This is the lower half of a small quadcopter's body, and everything else is fixed to it. Heights are from the ground, x from the centreline, y toward the tail.

Four arms fold about vertical axes at (±26, -44), root underside at 30.9, and (±26, 45.5), underside at 10. Each root is a ring 7.2 high with an 8.6 mm bore. A disc screwed on from above holds it, and three motor leads pass through its middle. An arm loads its hinge with 85 N mm. To fold, the front arms swing 120.5° toward the tail and the rear ones 118.7° toward the nose. Open, an arm's neck stops against this part; folded, a rear arm's motor cup does.

The upper shell meets this part at 40.4 in the nose, 32.5 at the waist and 18.3 at the tail, with eight 1.7 mm screws from below, at (±28, -62.5), (±8, -44.3), (±21.6, 36) and (±21, 56.4). The circuit board's underside lies at 14.5, on screws at (±12.2, -32.4), (±11.8, 4) and (±4.8, 49.3); it needs cooling air. Folded, the aircraft rests on this part. 100,000 are needed a year.

The camera's bracket hangs under the nose on screws at (±20.7, -61.6), and its leads come up through the nose's floor. Above that floor lie a video module, which needs air too, and the lamps' board, with its underside at 38 and screws at (±9.5, -67.6). The lamps shine out through the nose's corners, across the seam. A second camera, 8 mm square, looks down at (0, -12), and a 6 mm power button sits at (0, 40). The battery slides in from the tail with its underside at 21.9, on a deck that the four rear board screws hold, and a fingertip must reach under its tail.

One ABS moulding with 1.2 mm walls carries all of this and needs no slides, because every fitting faces up or down. The parting line steps down to the hinges. Left solid, the plastic between each rear hinge and the shell screws ahead of it and behind it would be over 4 mm thick, more than three times the wall, and would sink and slow the cycle. So it is cored out from above, where the shell is open anyway, up to a wall of about 1.2 mm round the hinge. This wall runs into the bosses of the two screws, where some 2.5 mm remain, and the rear boss backs it where the open arm stops.

Each hinge is a post on a jaw. The front jaws are 1.75 mm thick. The post is 8.4 mm across to suit the bore, but above its foot only the half away from the arm is left. The open half lets the leads in, and the disc has to complete the journal. Two screw holes in the post and one in a boss behind it hold the disc at both ends, so that disc and jaw work as a fork.

The board stands on six 3.8 mm bosses, with five slots of 16 x 1.8 mm through the belly for air. Three hollow feet reach the ground, two under the tail and one at (0, -45). The shell screws sit in deep counterbores, with 2.2 mm of plastic under their heads.

The part in build123d (millimetres):

```python
"""Lower shell."""

import math
from functools import cache
from build123d import *

WALL = 1.2  # shells
DRAFT = 1.0
CORE_DRAFT = 0.6  # ribs, bosses and bores
PLAY = 0.2  # between mouldings that move
SNUG = 0.1  # between mouldings that stay
LEAD_IN = 0.3
SMALL, LARGE = 1.4, 1.7
PILOT = {SMALL: 1.1, LARGE: 1.35}
CLEAR = {SMALL: 1.6, LARGE: 1.9}
SINK = {SMALL: 3.0, LARGE: 3.5}
BOSS = {SMALL: 3.2, LARGE: 3.8}
TIP_ROOM = 0.6  # a pilot hole runs on past its screw
SIDE = 19.1  # half width at the waist
BELLY = 8
NOSE, CHIN, TAIL = -78.4, -50, 62
NOSE_FLOOR = 33.3
SEAM_NOSE, SEAM_WAIST, SEAM_TAIL = 40.4, 32.5, 18.3
SEAM = [(-100, SEAM_NOSE), (-16, SEAM_NOSE), (-11, SEAM_WAIST), (26, SEAM_WAIST), (29, SEAM_TAIL), (100, SEAM_TAIL)]
NOSE_BEVEL = (18.8, NOSE, SEAM_NOSE, -35, 12)
SHOULDER = 33  # half width over the shoulders and the tail bulges
LAMP_AT = (21, -75, SEAM_NOSE)
LAMP_HEADING = -60
JOWL = (*LAMP_AT, LAMP_HEADING, -4)
BULGE_PLAN = [(10, 28.3), (SHOULDER, 37.3, 4), (SHOULDER, 49, 4), (20.5, TAIL - 1), (10, TAIL - 1)]
BILGE = (18.8, 0, 16, 0, -35)
LAMP_OUTLINE = [(0.3, -3.2), (7.8, -4, 1), (9.2, -2.4, 1), (9.3, 1, 1), (7.6, 2.8, 1), (1.7, 3.5, 0.8), (0.2, 0)]
SHELL_SCREWS = [(28, -62.5, 37.4), (8, -44.3, 30), (21.6, 36, SEAM_TAIL), (21, 56.4, SEAM_TAIL)]  # x, y, height where the bosses meet
SHELL_GRIP = 2.2  # under the heads of those screws
FEET, FOOT_D, FOOT_TOP = [(11.5, 53), (-11.5, 53), (0, -45)], 6.5, 14.5  # it stands on these when folded, and the front one guards the camera
BELLY_SLOTS = [2, 7, 12, 17, 22]
NOSE_SLOTS, NOSE_SLOT_W = [(1.6, -69.5, -63), (4.8, -69.5, -63), (13, -69.5, -61), (16, -69.5, -61)], 1.6  # x, y0, y1 of the air inlets for the video module
SCOOP_HALF, SCOOP_FRONT = 7, 54  # lets a fingertip under the battery's tail
ARMS = {
    "front": dict(hinge=(26, -44, 30.9), heading=-32.5, fold=120.5, motor=(87, -1.6), cup=-1.1, disc=27.5, entry=0, screws=[(24, -4.1), (54, -3)],
                  rows=[(0, -6.4, 5, 0, 9.2, 0.3, 0.9), (15, -8.2, 5, 0, 9.2, 0.3, 0.9), (18, -8.2, 5, -1.2, 9.2, 0.3, 0.9),
                        (73.5, -6, 2.8, 0.4, 6.4, 0.3, 0.7), (77, -6.3, 3.1, 0.5, 6.2, 0.3, 0.7), (80.2, -7.8, 4.6, 0.6, 6.1, 0.3, 0.7)]),
    "rear": dict(hinge=(26, 45.5, 10), heading=27, fold=-118.7, motor=(92.4, 5.2), cup=-2.6, disc=0, entry=30, screws=[(31, 6.7), (60, 5.9)],
                 rows=[(-2.5, -0.5, 5.9, 0, 10.3, 2.8, 0.8), (6, -0.5, 10.8, 0, 10.3, 2.8, 0.8), (17.5, -0.5, 10.8, 0, 10.3, 2.8, 0.8), (24.5, -0.8, 10.8, -2.2, 10.3, 2.8, 0.8),
                       (79, 1, 9.3, -1.4, 6.7, 2.6, 0.8), (82.5, 0.7, 9.7, -1.3, 6.5, 2.2, 0.8), (85.6, -1, 11.4, -1.2, 6.3, 1.2, 0.8)]),
}
RING_D, BORE, RING_H = 13, 8.6, 7.2  # hollow arm root
JAW_T, JAW_GAP = 1.75, 0.05
NECK_RELIEF = 4  # degrees; the folded rear arm stops on its cup, not on its neck
JAW_PLAN = [(18, -48.4), (30, -57.6, 1), (SHOULDER - 0.4, -52, 4), (SHOULDER + 0.6, -33, 5), (28, -29.6, 4), (18, -28.4)]
DISC_R = 6.7
DISC_NOSE = 5.6
DISC_TAIL = 10.3
DISC_GAP = 0.1
PAD_H = 1.0
POST_FLAT = 0.2
FINGER_TIP = 3.4
DISC_SCREWS, DISC_THREAD = [(-1.7, 1.85), (-1.7, -1.85), (-8.5, 0)], 4.2
POST_BACK = -55
BRACKET_SCREW = (20.7, -61.6)
MODULE = (8, 4.2, 8)
PACK_HALF = 16
PACK_FOOT = 21.9
BOARD_Z = 14.5
BOARD_SCREWS, FRONT_SCREWS = [(11.8, 4), (4.8, 49.3)], [(12.2, -32.4)]  # the first hold the deck too
BUTTON_Y = 40
BUTTON_D = 6
FLOW_Y = -12
LAMP_BOARD_Y = -67.6
LAMP_BOARD_Z = 38
LAMP_SCREW_X = 9.5


def slope(degrees):
    return math.tan(math.radians(degrees))


def polar(radius, degrees):
    return radius * math.cos(math.radians(degrees)), radius * math.sin(math.radians(degrees))


def facet(x, y, z, heading, rise):
    across, up = polar(1, rise)
    return Plane((x, y, z), x_dir=(*polar(1, heading + 90), 0), z_dir=(*polar(across, heading), up))


def twinned(facets):
    """Facets of the left side, and the same on the right."""
    return [*facets, *((-x, y, z, 180 - heading, rise) for x, y, z, heading, rise in facets)]


def pairs(places):
    return [(side * x, *rest) for x, *rest in places for side in (1, -1)]


def both(solid):
    return [solid, solid.mirror(Plane.YZ)]


def outline(corners, inset=0):
    """A flat face through the corners, each rounded by its radius."""
    points = [c[:2] for c in corners]
    clockwise = sum(a[0] * b[1] - a[1] * b[0] for a, b in zip(points, points[1:] + points[:1])) < 0
    with BuildSketch() as sketch:
        Polygon(*(points[::-1] if clockwise else points), align=None)
        for u, v, radius in (c for c in corners if len(c) > 2 and c[2]):
            fillet(sketch.vertices().sort_by_distance((u, v, 0))[0], radius)
        if inset:
            offset(amount=-inset, kind=Kind.INTERSECTION)
    return sketch.face()


def prism(shape, start, end, lean=0, plane=Plane.XY):
    """Corners or a face, extruded from start to end across the plane, and narrowing by the draft angle lean."""
    face = plane.offset(start) * (shape if isinstance(shape, Face) else outline(shape))
    way = plane.z_dir * math.copysign(1, end - start)
    with BuildPart() as part:
        extrude(face, amount=abs(end - start), dir=way)
        if lean:
            draft([f for f in part.faces() if abs(f.normal_at().dot(way)) < 0.01], Plane(face.center(), z_dir=way), lean)
    return part.solid()


def across(shape, x0, x1, lean=0):
    return prism(shape, x0, x1, lean, Plane.YZ)


def oblong(u0, u1, v0, v1, radius=0):
    return [(u0, v0, radius), (u1, v0, radius), (u1, v1, radius), (u0, v1, radius)]


def centred(u, v, width, length, radius=0):
    return oblong(u - width / 2, u + width / 2, v - length / 2, v + length / 2, radius)


def block(x0, x1, y0, y1, z0, z1, lean=0, radius=0):
    return prism(oblong(x0, x1, y0, y1, radius), z0, z1, lean)


def peg(u, v, start, end, d, lean=0, plane=Plane.XY):
    """A round peg or hole that is d across at its end, and wider by the draft toward its start."""
    root = Plane(plane.from_local_coords((u, v, start)), x_dir=plane.x_dir, z_dir=plane.z_dir * math.copysign(1, end - start))
    length = abs(end - start)
    return Solid.make_cone(d / 2 + length * slope(lean), d / 2, length, root) if lean else Solid.make_cylinder(d / 2, length, root)


def faceted(facets, inset=0, stock=None):
    """What is left of the stock behind all the facets."""
    with BuildPart() as part:
        add(stock or block(-150, 150, -150, 150, -50, 120))
        for plane in facets:
            split(bisect_by=facet(*plane).offset(-inset), keep=Keep.BOTTOM)
    return part.solid()


def edges_near(part, *points):
    return [part.edges().sort_by_distance(point)[0] for point in points]


@cache
def below_seam(lift=0):
    return across([*((y, z + lift) for y, z in SEAM), (100, -40), (-100, -40)], -80, 80)


def hinge_frame(end):
    return Location(ARMS[end]["hinge"], ARMS[end]["heading"])


def disc_frame(end):
    """On the hinge's axis at the underside of the disc, with x toward its wire slot."""
    x, y, z = ARMS[end]["hinge"]
    return Location((x, y, z + RING_H + DISC_GAP), ARMS[end]["disc"])


def in_plan(frame, *points):
    return [tuple((frame * Location((x, y, 0))).position)[:2] for x, y in points]


def stop_line(end, gap):
    """Two points of the wall that the open arm's neck comes to rest on."""
    side, sign = (1, -1) if end == "front" else (2, 1)
    a, b = (Vector(row[0], row[side] + sign * gap) for row in ARMS[end]["rows"][:2])
    return in_plan(hinge_frame(end), *(tuple(a + (b - a) * k)[:2] for k in (0 if end == "rear" else -0.3, 2)))


def stop_facet():
    (x0, y0), (x1, y1) = stop_line("front", -0.3)
    return x0, y0, NOSE_FLOOR, math.degrees(math.atan2(y1 - y0, x1 - x0)) + 90, -CORE_DRAFT


@cache
def keel(inset=0):
    return faceted([*twinned([(SIDE, 0, SEAM_WAIST, 0, -DRAFT), BILGE]), (0, 0, BELLY, 0, -90), (0, CHIN, NOSE_FLOOR, -90, -2), (0, CHIN + 0.5, 15, -90, -35),
                    (0, TAIL, PACK_FOOT, 90, -DRAFT)], inset, block(-40, 40, -90, 90, 0, 44))


def tail_room(inset):
    """Cores out the bulges from above, up to a wall round each rear hinge's pocket. The wall is thicker at its foot, so that the core draws."""
    x, y, _ = ARMS["rear"]["hinge"]
    with BuildPart() as part:
        add(prism(outline(BULGE_PLAN, inset), SEAM_TAIL + 1, BELLY + inset, DRAFT))
        add([prism(outline(pocket_plan("rear"), -inset), SEAM_TAIL + 2, BELLY, -CORE_DRAFT), peg(x, y, BELLY, SEAM_TAIL + 2, RING_D + 2 * PLAY + 2 * inset, CORE_DRAFT)], mode=Mode.SUBTRACT)
    return both(part.solid())


@cache
def nose_tray(inset=0):
    with BuildPart() as part:
        add(faceted([JOWL, (SHOULDER, -50, SEAM_NOSE, 0, -2)], inset, block(0, 60, -90, CHIN + 3, 30, 44)))
        fillet(edges_near(part, (SHOULDER, -68, SEAM_NOSE)), 6 - inset)
        tip = faceted([(*NOSE_BEVEL[:4], -4)], inset, block(0, 60, -90, -73, 30, 44))
        add(tip & block(0, 22 - inset, -90, 0, 30, 44))
        for plane in ((0, NOSE, SEAM_NOSE, -90, -4), (0, 0, NOSE_FLOOR, 0, -90), (0, -70, NOSE_FLOOR, -90, -70), (0, NOSE, 38.8, -90, -32)):
            split(bisect_by=facet(*plane).offset(-inset), keep=Keep.BOTTOM)
        split(bisect_by=facet(*stop_facet()).offset(-1.5 * inset), keep=Keep.BOTTOM)
        mirror(about=Plane.YZ)
    return part.solid()


def pocket_plan(end):
    """Corners of a hinge's pocket, less the circle round the arm's root."""
    x, y, _ = ARMS[end]["hinge"]
    inner, outer = stop_line(end, SNUG)
    if end == "front":
        wall = x - RING_D / 2 - PLAY - 0.05
        inner = (wall, inner[1] + (outer[1] - inner[1]) * (wall - inner[0]) / (outer[0] - inner[0]))
        plan = [inner, outer, (60, outer[1]), (60, -20), (wall, -20)]
    else:
        folded = x + ARMS[end]["rows"][0][1] - SNUG
        plan = [(folded - (y - 20) * slope(NECK_RELIEF), 20), (60, 20), (60, 70), outer, inner, (folded, y)]
    return plan


@cache
def hinge_pocket(end):
    """The room that an arm's root swings in."""
    x, y, z = ARMS[end]["hinge"]
    with BuildPart() as part:
        add(prism(pocket_plan(end), z - JAW_GAP, z + 14, -CORE_DRAFT))
        add(peg(x, y, z + 14, z - JAW_GAP, RING_D + 2 * PLAY, CORE_DRAFT))
    return part.solid()


@cache
def lower_skin():
    jaw = ARMS["front"]["hinge"][2] - JAW_GAP - JAW_T
    with BuildPart() as part:
        add([keel(), nose_tray()])
        add(both(prism(BULGE_PLAN, SEAM_TAIL, BELLY, DRAFT)))
        add(both(prism(JAW_PLAN, NOSE_FLOOR + 0.5, jaw, DRAFT)))
        add(both(hinge_pocket("front")) + both(hinge_pocket("rear")), mode=Mode.SUBTRACT)
    return part.solid()


def lamp_plane():
    """Square to the lamp, with x along the shoulder's front and y up."""
    return facet(*LAMP_AT, LAMP_HEADING, 0)


@cache
def lamp_window(grown=0):
    return prism(outline(LAMP_OUTLINE, -grown), -4.6, 3, plane=lamp_plane())


def disc_plan(grown=0):
    """The hinge disc: a round nose toward the arm, the fingers' tips beside it, and a square tail."""
    half = DISC_R + grown
    with BuildSketch() as plan:
        Circle(half)
        add(outline(oblong(FINGER_TIP + grown, 10, -10, 10)), mode=Mode.SUBTRACT)
        Circle(DISC_NOSE + grown)
        add(outline([(0, -half), (0, half), (-DISC_TAIL - grown, half, 1), (-DISC_TAIL - grown, -half, 1)]))
    return plan.face()


def hinge_post():
    """In the disc's frame: a journal with two screw holes. Above its foot it is open toward the arm, for the leads and the disc's spigot."""
    foot, top = -RING_H - DISC_GAP - JAW_GAP, -PAD_H
    with BuildPart() as post:
        add(peg(0, 0, foot - 0.5, top, BORE - PLAY - 0.05, CORE_DRAFT))
        chamfer(post.edges().sort_by(Axis.Z)[-1], LEAD_IN)
        add(block(POST_FLAT - 0.05, 8, -8, 8, top + 1, foot + 1.2, CORE_DRAFT), mode=Mode.SUBTRACT)
        fillet(edges_near(post, (POST_FLAT, 0, foot + 1.2)), 0.6)
        add([peg(x, y, top + 1, top - DISC_THREAD, PILOT[SMALL]) for x, y in DISC_SCREWS[:2]], mode=Mode.SUBTRACT)
    return post.solid()


def tail_boss(end):
    """Stands in the shell's wall, under the tail of a hinge disc."""
    frame = disc_frame(end)
    (x, y), = in_plan(frame, DISC_SCREWS[2])
    return peg(x, y, BELLY, frame.position.Z, BOSS[SMALL], CORE_DRAFT) & lower_skin()


def shell_counterbores():
    return [peg(x, y, 0, z - SHELL_GRIP, SINK[LARGE], CORE_DRAFT) for x, y, z in pairs(SHELL_SCREWS)]


def belly_openings():
    return [peg(0, FLOW_Y, 0, BELLY + WALL + 0.2, 5.4), peg(0, BUTTON_Y, 0, BELLY + WALL + 0.2, BUTTON_D + 2 * PLAY),
            *(prism(centred(0, y, 16, 1.8, 0.85), 0, BELLY + WALL + 0.2) for y in BELLY_SLOTS),
            *(prism(centred(x, (y0 + y1) / 2, NOSE_SLOT_W, y1 - y0, 0.7), NOSE_FLOOR - 1, NOSE_FLOOR + WALL + 0.2) for x, y0, y1 in pairs(NOSE_SLOTS))]


def scoop(grown=0):
    return block(-SCOOP_HALF - grown, SCOOP_HALF + grown, SCOOP_FRONT - grown, TAIL + 10, BELLY - 1, PACK_FOOT + 1, DRAFT, 3 + grown)


def foot(x, y):
    with BuildPart() as part:
        add(peg(x, y, FOOT_TOP, 0, FOOT_D - 1.6, 5))
        fillet(part.edges().sort_by(Axis.Z)[0], 1)
    return part.solid()


@cache
def lower_room():
    with BuildPart() as part:
        add([keel(WALL), nose_tray(WALL), *tail_room(WALL)])
        add([peg(x, y, FOOT_TOP, WALL + 0.2, FOOT_D - 3.8, 5) for x, y in FEET])
        add(scoop(WALL), mode=Mode.SUBTRACT)
    return part.solid()


floor, tray = BELLY + WALL, NOSE_FLOOR + WALL
lamp_stop = block(6.5, 9.1, 2.65, 3.95, NOSE_FLOOR, SEAM_NOSE - 1.2, CORE_DRAFT).moved(Location((*LAMP_AT[:2], 0), LAMP_HEADING + 90)) & nose_tray(0.5)
with BuildPart() as fittings:  # bosses and the frame of the downward camera
    add([peg(x, y, BELLY, z, SINK[LARGE] + 2, CORE_DRAFT) for x, y, z in pairs(SHELL_SCREWS[:2])])
    add([peg(x, y, BELLY, z, SINK[LARGE] + 2.2, CORE_DRAFT) for x, y, z in pairs(SHELL_SCREWS[2:])])
    add([peg(x, y, BELLY, BOARD_Z, BOSS[LARGE], CORE_DRAFT) for x, y in pairs(BOARD_SCREWS + FRONT_SCREWS)])
    add([peg(x, y, NOSE_FLOOR, LAMP_BOARD_Z, BOSS[SMALL], CORE_DRAFT) for x, y in pairs([(LAMP_SCREW_X, LAMP_BOARD_Y)])])
    add(prism(centred(0, FLOW_Y, MODULE[0] + 2.8, MODULE[2] + 2.8, 1), BELLY, floor + 2.6) - prism(centred(0, FLOW_Y, MODULE[0] + PLAY, MODULE[2] + PLAY), 0, 20))
    add(keel(0.5).fuse(nose_tray(0.5), *tail_room(0.5)), mode=Mode.INTERSECT)
with BuildPart() as shell:
    add(lower_skin() & below_seam())
    add(block(-PACK_HALF - 0.3, PACK_HALF + 0.3, SCOOP_FRONT - 3, 70, SEAM_TAIL - 1, PACK_FOOT - PLAY, CORE_DRAFT) & keel())
    add([foot(x, y) for x, y in FEET])
    add([lower_room(), scoop()], mode=Mode.SUBTRACT)
    add([*fittings.solids(), *both(lamp_stop)])
    for end in ARMS:
        add(both(prism(disc_plan(PLAY), 8, -SNUG, CORE_DRAFT).moved(disc_frame(end))), mode=Mode.SUBTRACT)
        add(both(hinge_post().moved(disc_frame(end))) + both(tail_boss(end)))
        add(both(peg(*DISC_SCREWS[2], 1, -DISC_THREAD - TIP_ROOM, PILOT[SMALL]).moved(disc_frame(end))), mode=Mode.SUBTRACT)
    add([*shell_counterbores(), *belly_openings(), *both(lamp_window(SNUG) - nose_tray(WALL + 0.3))], mode=Mode.SUBTRACT)
    add([peg(x, y, z - SHELL_GRIP - 1, z + 1, CLEAR[LARGE]) for x, y, z in pairs(SHELL_SCREWS)], mode=Mode.SUBTRACT)
    add([peg(x, y, BOARD_Z + 1, floor + 0.4, PILOT[LARGE] - 0.05, CORE_DRAFT) for x, y in pairs(BOARD_SCREWS + FRONT_SCREWS)], mode=Mode.SUBTRACT)
    add([peg(x, y, LAMP_BOARD_Z + 1, tray - 0.25, PILOT[SMALL]) for x, y in pairs([(LAMP_SCREW_X, LAMP_BOARD_Y)])], mode=Mode.SUBTRACT)
    add([peg(x, y, NOSE_FLOOR - 1, tray + 1, CLEAR[LARGE]) for x, y in pairs([BRACKET_SCREW])], mode=Mode.SUBTRACT)
    add(prism(centred(-BRACKET_SCREW[0], POST_BACK - 2.2, 5.2, 3.4, 0.5), NOSE_FLOOR - 1, tray + 1), mode=Mode.SUBTRACT)  # passes the plugs of the camera leads

result = shell.part
```
